I need the piece that couples a removable propeller hub to a motor turning anticlockwise, seen from above. Two per drone, 12,000 a year; salt spray.

Datum: the motor's flat top, z up along the axis. The motor offers a pilot 7.94 mm across and 1.3 high, and four M2.5 threads on a 20 mm circle at 45°.

The hub's flat underside, 32.6 mm across, sits at z 3.5. In its middle is a steel M6 nut, 11 mm long from that face; you choose the hand of the thread. At radius 14.3 the underside has notches for a bought ball plunger, 2 mm across and 3.5 long, which your piece holds with its ball 0.3 proud.

Users tighten the hub with 1.5 N m. The motor gives 0.3 N m at most, and the propeller pulls up with 17.5 N.

Drag holds the propeller back while the motor turns anticlockwise, so a right-handed thread tightens itself in flight.

Tightening is the real load. 1.5 N m on M6 pulls with about 1.5 / (0.2 x 0.006) = 1,250 N. At the thread's relief, 4.6 mm across, that is 75 MPa of pull, with about 40 of twist, well within 6061-T6; the propeller's 17.5 N hardly counts. Aluminium therefore serves, turned from bar and anodised against salt.

The flange is 32.6 mm across and 3.5 thick, as wide as the hub's underside. A recess of 8 mm, 1.5 deep, centres it on the pilot with 0.2 to spare above, so it seats on the motor's flat top. Four countersunk holes keep the screw heads below the hub.

The stud is 10.5 mm long. The first 3 mm are relieved so that the hub seats fully, which leaves 7.5 of thread. A 2 mm hole at radius 14.3 takes the ball plunger.

The part in CadQuery (millimetres):

```python
"""Adapter CCW. The motor's flat top lies at z = 30 here (BELL_TOP), not at 0."""

import cadquery as cq

BELL_TOP = 30
HUB_D = 8
PILOT_H, ADAPTER_PCD, ADAPTER_HOLE = 1.3, 20, (2.7, 5.8)
RECESS_Z = BELL_TOP + PILOT_H + 0.2
HUB_R = 16.3
HUB_Z = 33.5
STUD_D = 6
STUD_L = 10.5
STUD_RELIEF = (4.6, 3)
PLUNGER_R = 14.3
PLUNGER_D = 2
THREAD_Z = HUB_Z + STUD_RELIEF[1]


def adapter_outside():
    """Radius and height from the stud's tip down."""
    r, relief_r, top = STUD_D / 2, STUD_RELIEF[0] / 2, HUB_Z + STUD_L
    return [
        (r - 0.7, top),
        (r, top - 0.7),
        (r, THREAD_Z),
        (relief_r, THREAD_Z),
        (relief_r, HUB_Z),
        (HUB_R - 0.3, HUB_Z),
        (HUB_R, HUB_Z - 0.3),
        (HUB_R, BELL_TOP),
    ]


def make_adapter():
    """The stud is M6, right-handed, so that the drive tightens the hub; users put 1.5 N m on it, five times the motor's peak."""
    return (
        cq.Workplane("XZ")
        .polyline([(0, HUB_Z + STUD_L), *adapter_outside(), (HUB_D / 2, BELL_TOP), (HUB_D / 2, RECESS_Z), (0, RECESS_Z)])
        .close()
        .revolve(360, (0, 0), (0, 1))
        .copyWorkplane(cq.Workplane("XY", origin=(0, 0, HUB_Z)))
        .polarArray(ADAPTER_PCD / 2, 45, 360, 4)
        .cskHole(ADAPTER_HOLE[0], ADAPTER_HOLE[1], 90)
        .copyWorkplane(cq.Workplane("XY", origin=(0, 0, HUB_Z)))
        .pushPoints([(PLUNGER_R, 0)])
        .hole(PLUNGER_D)
    )


result = make_adapter()
```
